The base joins a robot arm's swivel to its stand and houses the cable entry. Datum: stand face z = 0, swivel axis x = y = 0, rear is +x.
- Swivel reducer: output disc Ø400, its face at z 57, held by twelve M16 screws from below on a 350 mm circle. Its turning case is Ø480 from z 63, with a Ø560 flange from z 143.
- Stand: flat steel top, Ø1,058, drawn out to rear corners at (525, ±240). Two 16 mm pins at (-262, ±236), one round and one diamond, place the base on it.
- Cable sleeve Ø95 on the axis, with a Ø124 flange from below.
- Connector plate 376 × 122 at x 500, z 8 to 130; its fittings reach 70 inward.
- Stop bar, 26 wide and 19 thick, pivots at (410, 0) from z 139. The base stops it at 20° either way, against 34 kN acting 95 from the pivot. The turning dog that pushes it reaches out to 317 from the swivel axis and down to z 140.
- Tilting moment 17 kN m, swivel torque 9.9 kN m, weight 12 kN.
- Grinding dust, IP54.
- 1,200 a year.

Deck, cable room and stop blocks have to be one stiff body, so I cast it in iron in a sand mould and mill only the seats.

The deck is 22 mm thick, with a recess 4 mm deep that centres the reducer's disc. The tilting moment puts 2 × 17,000 / (12 × 0.175) = 16 kN on the most loaded M16, which is light for that size. A collar, 22 mm thick near the deck and 15 at its top, rises round the turning case with 4 to 7 mm of gap and ends 7 mm below the flange.

The foot stands on six pads, 3 mm proud, so the stand face is milled on these alone. Twelve M20 screws pass through it, a pair at each pad. Each pad is an oblong 50 mm wide, rounded about both its screws and milled over its whole face, which leaves 14 mm of iron round each 22 mm hole. Round pads of 99, 95 and 59 mm between the screws would be too small: ten of the twelve holes would run over a pad's rim, and one screw at each rear pad would be centred 3 mm outside it, so tightening would bend the foot over the gap.

Two blocks rise 25 mm above the rear box, with faces sloped at 20° to meet the bar along its side. Their far ends meet the bar 91 mm from the pivot, where it presses with 34 × 95 / 91 = 35 kN. The cable room is open below for wiring, and a plate closes it at z 9.

The model, in build123d:

```python
"""Base."""

import math
from functools import cache
from typing import NamedTuple
from build123d import *

CUT = Mode.SUBTRACT
PITCH = {3: 0.5, 4: 0.7, 5: 0.8, 6: 1, 8: 1.25, 10: 1.5, 12: 1.75, 14: 2, 16: 2, 20: 2.5}
TAP_DRILL = {3: 2.5, 4: 3.3, 5: 4.2, 6: 5, 8: 6.8, 10: 8.5, 12: 10.2, 14: 12, 16: 14, 20: 17.5}
CLEARANCE = {3: 3.4, 4: 4.5, 5: 5.5, 6: 6.6, 8: 9, 10: 11, 12: 13.5, 14: 15.5, 16: 17.5, 20: 22}
COUNTERBORE = {4: 8, 5: 10, 6: 11, 8: 15, 10: 18, 12: 20, 14: 24, 16: 26, 20: 34}
WASHERS = {10: (10.5, 20, 2), 12: (13, 24, 2.5), 16: (17, 30, 3)}  # ISO 7089: bore, outside, thickness
STOCK = 2
DRAFT = 1.2
LEAD_IN = 0.5
DRILL_POINT = math.tan(math.radians(31)) / 2  # of the diameter, on a 118 degree drill
PILOT_PLAY, WIDE_PILOT_PLAY = 0.03, 0.07  # in the bore for the cable sleeve, and in the recess for the reducer's disc
GAUGE_D, GAUGE_DEPTH = 6, 9  # each axis has a reamed hole in both its links, and a gauge enters the pair only at zero


def polar(r, angle):
    return r * math.cos(math.radians(angle)), r * math.sin(math.radians(angle))


def circle_of(count, diameter, start=None, centre=(0, 0)):
    start = 180 / count if start is None else start
    spots = [polar(diameter / 2, start + 360 * k / count) for k in range(count)]
    return tuple((centre[0] + u, centre[1] + v) for u, v in spots)


def both_sides(spots):
    return tuple((u, way * v) for way in (-1, 1) for u, v in spots)


def both_ends(spots):
    return tuple((way * u, v) for way in (-1, 1) for u, v in spots)


def sign(side):
    return 1 if side[0] == "+" else -1


def opposite(side):
    return "+-"[sign(side) > 0] + side[1]


def point(side, level, spot=(0, 0)):
    k = "XYZ".index(side[1])
    return Vector(*spot[:k], level, *spot[k:])


def plane(side, level=0, spot=(0, 0)):
    return Plane(point(side, level, spot), (0, 1, 0) if side[1] == "X" else (1, 0, 0), point(side, sign(side)))


def place(side, level=0, spot=(0, 0), turn=0):
    return plane(side, level, spot).location * Rot(0, 0, turn)


class Holes(NamedTuple):
    """Holes that enter a side at a level: drilled through, blind, flat-bottomed, reamed, or tapped so deep."""
    side: str
    level: float
    spots: tuple
    d: float
    depth: float
    kind: str = "drill"
    thread: float = 0


class Seat(NamedTuple):
    """A round recess, open toward its side, with its floor at a level; cored: the hole that is cast in it."""
    side: str
    level: float
    spot: tuple
    d: float
    height: float
    cored: float = 0
    fit: bool = True


class Flat(NamedTuple):
    """A face that is milled down to a level inside an outline."""
    side: str
    level: float
    outline: list
    height: float = STOCK


class LeadIn(NamedTuple):
    """The chamfer at the far mouth of a seat that is bored through from the other side."""
    side: str
    level: float
    spot: tuple
    d: float


class Bolts(NamedTuple):
    """Socket cap screws, heads toward a side, that clamp grip onto the face at a level; on aluminium the heavy ones have washers."""
    side: str
    level: float
    spots: tuple
    size: int
    length: int
    grip: float
    washer: bool = False

    @property
    def under_head(self):
        return self.level + sign(self.side) * self.grip

    @property
    def washer_t(self):
        return WASHERS[self.size][2] if self.washer else 0

    def clear(self, sink=0):
        d = WASHERS[self.size][1] + 2 if self.washer else COUNTERBORE[self.size]
        counterbores = [Holes(self.side, self.under_head + sign(self.side) * sink, self.spots, d, sink, "flat")]
        return counterbores * bool(sink) + [Holes(self.side, self.under_head, self.spots, CLEARANCE[self.size], self.grip + STOCK + 1)]

    def tapped(self, through=0):
        pitch = PITCH[self.size]
        thread = through + 2 * pitch if through else math.ceil(self.length - self.grip - self.washer_t + 1.5 * pitch)
        return [Holes(self.side, self.level, self.spots, self.size, math.ceil(thread + 2 * pitch), "tap", thread)]

    def seats(self, frame):
        return [frame * place(self.side, self.under_head, spot) for spot in self.spots]

    def places(self, frame):
        return [seat * Pos(0, 0, self.washer_t) for seat in self.seats(frame)]


class Reducer(NamedTuple):
    """Two-stage cycloidal reducer: output face at z = 0, spur stage toward +z."""
    ratio: float
    length: float
    body_d: float
    flange_d: float
    flange: tuple
    case_bolts: Bolts
    carrier_d: float
    output_bolts: Bolts
    input_d: float
    pins: int
    kg: float
    pilot: tuple = ()
    dowels: tuple = ()


SWIVEL_POSE = 2
FOOT_T, FOOT_RELIEF = 38, 3
FOOT_HALF = [(-335, -90, 200), (-392, -215, 40), (-392, -322, 25), (-318, -388, 25), (-232, -388, 50), (-135, -314, 160),
             (110, -314, 160), (215, -388, 60), (312, -388, 25), (500, -252, 15)]
FOOT_BOLTS = Bolts("+Z", 0, both_sides([(-355, -268), (-295, -338), (283, -342), (338, -285), (428, -258), (470, -232)]), 20, 60, FOOT_T - 2)
FOOT_PAD_W = 51  # at the foot; the draft leaves 50 at the stand
FOOT_PADS = [[(*spot, FOOT_PAD_W / 2) for spot in pair] for pair in zip(FOOT_BOLTS.spots[::2], FOOT_BOLTS.spots[1::2])]  # each is rounded about its two screws
FOOT_TOOLING = Holes("+Z", FOOT_T + 1, both_sides([(-262, -236)]), 10, FOOT_T + 2)  # the casting is screwed to the machine's plate by these, before they are reamed for the stand's pins
FOOT_DOWELS = FOOT_TOOLING._replace(d=16, kind="ream")
DECK_TOOLING = Holes("+Z", 62, ((110, 0),), 10, 30)  # the casting is screwed to the machine's plate by these
NECK_R, NECK_TOP, WELL_R = 262, 136, 245
DECK_Z, DECK_UNDER, UNDER_R = 57, 35, 205
BOX_END, BOX_HALF, BOX_TOP, BOX_WALL = 500, 195, 135, 15
STOP_PIVOT = (410, 0)
STOP_W = 26
STOP_SWING = 20
STOP_Z = BOX_TOP + 4
STOP_BLOCK, STOP_BLOCK_TOP = (326, 385), 160
BOTTOM_Z, BOTTOM_T, BOTTOM_R, BOTTOM_HALF = 9, 3.04, UNDER_R + 16, 188  # the plate that closes the cable room
BOTTOM_BOLTS = Bolts("-Z", BOTTOM_Z, both_sides([polar(UNDER_R + 8, a) for a in (160, 115, 70)] + [(235, 150), (330, 179), (420, 179), (BOX_END - 7, 120)]) + ((BOX_END - 7, 0),), 5, 12, BOTTOM_T)
SWIVEL_GAUGE = polar(300, 25)
PANEL_T = 4.76
PANEL_WINDOW = (168, 24, 116)
PANEL_BOLTS = Bolts("+X", BOX_END, both_ends([(y, z) for y in (60, 179) for z in (15, 124)]), 5, 12, PANEL_T)
CARRIER_PILOT = 4
S_REDUCER = Reducer(30, 135, 480, 560, (86, 135), Bolts("-Z", 135, circle_of(12, 524, 6), 12, 40, 19), 400, Bolts("-Z", 0, circle_of(12, 350), 16, 45, 21), 120, 48, 135)


def bolts_on(bolts, side, level, centre=(0, 0)):
    """A reducer's screws in a link, where its output face lies at a level and its z points to a side."""
    return bolts._replace(side=side if sign(bolts.side) > 0 else opposite(side), level=level + sign(side) * bolts.level,
                          spots=tuple((centre[0] + u, centre[1] + v) for u, v in bolts.spots))


SLEEVE_D = 95
SLEEVE_FLANGE = (124, 6)
SLEEVE_BOLTS = Bolts("-Z", DECK_UNDER + 1, circle_of(4, 110), 5, 16, SLEEVE_FLANGE[1])
S_OUTPUT_BOLTS = bolts_on(S_REDUCER.output_bolts._replace(spots=circle_of(12, 350, 15 + SWIVEL_POSE)), "+Z", DECK_Z)


def belt(circles):
    """The outline that runs counter-clockwise round circles (u, v, r); it passes one with a negative r on the other hand."""
    spans = []
    for (u, v, r), (u2, v2, r2) in zip(circles, circles[1:] + circles[:1]):
        normal = math.degrees(math.atan2(v2 - v, u2 - u) - math.acos((r - r2) / math.hypot(u2 - u, v2 - v)))
        spans.append(normal)
    edges = []
    for k, (u, v, r) in enumerate(circles):
        u2, v2, r2 = circles[(k + 1) % len(circles)]
        come, go = spans[k - 1], spans[k]
        sweep = (go - come) % 360 if r > 0 else -((come - go) % 360)
        on = [Vector(u, v) + Vector(*polar(r, a)) for a in (come, come + sweep / 2, go)]
        if r:
            edges.append(Edge.make_three_point_arc(*on))
        edges.append(Edge.make_line(on[2], Vector(u2, v2) + Vector(*polar(r2, go))))
    return Wire(edges)


def rounded(corners):
    """The circles that round a counter-clockwise polygon's corners (u, v) or (u, v, radius)."""
    circles = []
    for before, (u, v, *radius), after in zip(corners[-1:] + corners[:-1], corners, corners[1:] + corners[:1]):
        here, r = Vector(u, v), sum(radius)
        a, b = (Vector(*before[:2]) - here).normalized(), (Vector(*after[:2]) - here).normalized()
        centre = here + (a + b) * (r / abs(a.cross(b).Z)) if r else here
        circles.append((centre.X, centre.Y, math.copysign(r, b.cross(a).Z)))
    return circles


def oblong(u0, u1, v0, v1, r=0):
    return rounded([(u0, v0, r), (u1, v0, r), (u1, v1, r), (u0, v1, r)])


def disc(d, spot=(0, 0)):
    return [(*spot, d / 2)]


def grown(circles, by):
    return [(u, v, r + by) for u, v, r in circles]


def prism(side, level, circles, height, draft=0, edge=0):
    """An outline drawn at a level and extruded toward a side, with draft and a rounded far edge."""
    if side in ("-X", "+Y", "-Z"):
        circles = [(u, -v, r) for u, v, r in circles[::-1]]
    with BuildPart() as pad:
        with BuildSketch(plane(side, level)):
            if len(circles) == 1:
                with Locations(circles[0][:2]):
                    Circle(circles[0][2])
            else:
                add(Face(belt(circles)))
        extrude(amount=height, taper=draft)
        if edge:
            fillet(pad.faces().sort_by(Axis(plane(side).origin, plane(side).z_dir))[-1].edges(), edge)
    return pad.part


def rod(side, a, b, d, spot=(0, 0)):
    return Solid.make_cylinder(d / 2, abs(b - a), plane("+" + side[-1], min(a, b), spot))


def spun(profile, side="+Z", spot=(0, 0)):
    """A counter-clockwise profile (r, level) or (r, level, radius) revolved about an axis."""
    with BuildPart() as body:
        with BuildSketch(Plane.XZ):
            add(Face(belt(rounded(list(profile)))))
        revolve(axis=Axis.Z)
    return body.part.moved(place("+" + side[-1], 0, spot))


def machine(features):
    """Cuts faces, seats and holes out of the piece that is being built."""
    holes = []
    for f in features:
        way = sign(f.side)
        if isinstance(f, Flat):
            add(prism(f.side, f.level, f.outline, f.height + 1), mode=CUT)
        elif isinstance(f, LeadIn):
            steps = [(0, f.level - way * LEAD_IN), (f.d / 2, f.level - way * LEAD_IN), (f.d / 2 + LEAD_IN, f.level), (0, f.level)]
            add(spun(steps[::way], f.side, f.spot), mode=CUT)
        elif isinstance(f, Seat):
            mouth, r = f.level + way * f.height, f.d / 2
            steps = [(0, f.level), (r, f.level), (r, mouth - way * LEAD_IN), (r + LEAD_IN, mouth), (0, mouth)]
            add(spun(steps[::way], f.side, f.spot) if f.fit else rod(f.side, f.level, mouth, f.d, f.spot), mode=CUT)
        else:
            steps = [(f.d, f.thread), (TAP_DRILL[f.d], f.depth)] if f.kind == "tap" else [(f.d, f.depth)]
            profile = [(0, 0), (0, -f.depth - DRILL_POINT * f.d * (f.kind == "blind"))]
            for (d, bottom), top in zip(steps[::-1], [z for _, z in steps[-2::-1]] + [0]):
                profile += [(d / 2, -bottom), (d / 2, -top)]
            hole = spun(profile)
            holes += [hole.moved(place(f.side, f.level, spot)) for spot in f.spots]
    if holes:
        add(holes, mode=CUT)


def gauge_hole(side, level, spot, depth=GAUGE_DEPTH):
    return Holes(side, level, (spot,), GAUGE_D, depth, "ream")


def foot_outline():
    return rounded(FOOT_HALF + [(x, -y, r) for x, y, r in FOOT_HALF[::-1]])


def stop_block(way):
    """A block that the stop bar meets at the end of its swing."""
    slope, clear = math.tan(math.radians(STOP_SWING)), STOP_W / 2 / math.cos(math.radians(STOP_SWING))
    corners = [(x, clear + (STOP_PIVOT[0] - x) * slope, 5) for x in STOP_BLOCK] + [(STOP_BLOCK[1], 188, 10), (262, 188, 6), (308, 118, 60)]
    return rounded([(x, way * y, r) for x, y, r in corners[::way]])


@cache
def base_outside():
    with BuildPart() as base:
        add(prism("+Z", FOOT_RELIEF, foot_outline(), FOOT_T - FOOT_RELIEF, DRAFT, 4))
        add(spun([(0, 20), (NECK_R + 40, 20), (NECK_R + 40, FOOT_T - 1), (NECK_R + 6, FOOT_T + 4, 26), (NECK_R, NECK_TOP, 4), (0, NECK_TOP)]))
        add(prism("+Z", 20, oblong(100, BOX_END + 30, -BOX_HALF - 3, BOX_HALF + 3, 20), BOX_TOP - 20, DRAFT, 6))
        add(prism("+X", BOX_END, oblong(-300, 300, 0, 200), 50), mode=CUT)
        for way in (-1, 1):
            add(prism("+Z", BOX_TOP - 1, stop_block(way), STOP_BLOCK_TOP - BOX_TOP + 1, DRAFT, 3))
            add(prism("+Z", FOOT_RELIEF, oblong(-30, 10, *sorted((way * 300, way * 319)), 4), FOOT_T - FOOT_RELIEF - 6, DRAFT))  # side pads of the foot
        add(prism("+Z", BOX_TOP - 1, disc(44, STOP_PIVOT), STOP_Z - BOX_TOP + 2, 10))
        for pad in FOOT_PADS:
            add(prism("-Z", FOOT_RELIEF, pad, FOOT_RELIEF + STOCK, 10))
        add(spun([(0, DECK_Z + CARRIER_PILOT), (S_REDUCER.carrier_d / 2 + 12, DECK_Z + CARRIER_PILOT), (S_REDUCER.carrier_d / 2 + 16, DECK_Z - 2),
                  (WELL_R - 1, DECK_Z - 2, 4), (WELL_R + 2, NECK_TOP + 1), (0, NECK_TOP + 1)]), mode=CUT)
    return base.part


@cache
def base_room():
    """The cable room under the swivel deck and in the connector box."""
    half, low, high = PANEL_WINDOW
    with BuildPart() as room:
        add(prism("+Z", -40, disc(2 * UNDER_R), 40 + DECK_UNDER, edge=8))
        add(prism("+Z", -40, oblong(150, 320, -90, 90, 10), 40 + DECK_UNDER - 1, edge=6))
        add(prism("+Z", -40, oblong(NECK_R + 8, BOX_END - 14, -half - 2, half + 2, 15), 40 + BOX_TOP - BOX_WALL + 2, edge=6))
        add(prism("+X", BOX_END - 30, oblong(-half, half, low, high, 10), 40))
        add(rod("Z", 0, DECK_Z + 30, SLEEVE_D - 6))
    return room.part


def bottom_outline(end=BOX_END - 1):
    return [(0, 0, BOTTOM_R), (end - 20, 20 - BOTTOM_HALF, 20), (end - 20, BOTTOM_HALF - 20, 20)]


def base_cuts():
    return [*(Flat("-Z", 0, grown(pad, 20)) for pad in FOOT_PADS), Flat("-Z", BOTTOM_Z, grown(bottom_outline(BOX_END + 20), 1), BOTTOM_Z - FOOT_RELIEF),
            Seat("-Z", DECK_UNDER + 1, (0, 0), SLEEVE_FLANGE[0] + 2, 1, SLEEVE_D - 6, False),
            Seat("+Z", DECK_Z, (0, 0), S_REDUCER.carrier_d + WIDE_PILOT_PLAY, CARRIER_PILOT, SLEEVE_D - 6),
            Seat("+Z", DECK_UNDER - 1, (0, 0), SLEEVE_D + PILOT_PLAY, DECK_Z - DECK_UNDER + 1, SLEEVE_D - 6),
            Holes("+Z", STOP_Z + 2, (STOP_PIVOT,), 46, 2, "flat"), Holes("+Z", STOP_Z, (STOP_PIVOT,), 16, 30, "tap", 24),
            *FOOT_BOLTS.clear(3), *S_OUTPUT_BOLTS.clear(2), *SLEEVE_BOLTS.tapped(), *PANEL_BOLTS.tapped(), *BOTTOM_BOLTS.tapped(),
            FOOT_DOWELS, gauge_hole("+Z", BOX_TOP, SWIVEL_GAUGE)]


with BuildPart() as base:
    add(base_outside())
    add(base_room(), mode=CUT)
    machine([DECK_TOOLING, *base_cuts()])

result = base.part
```
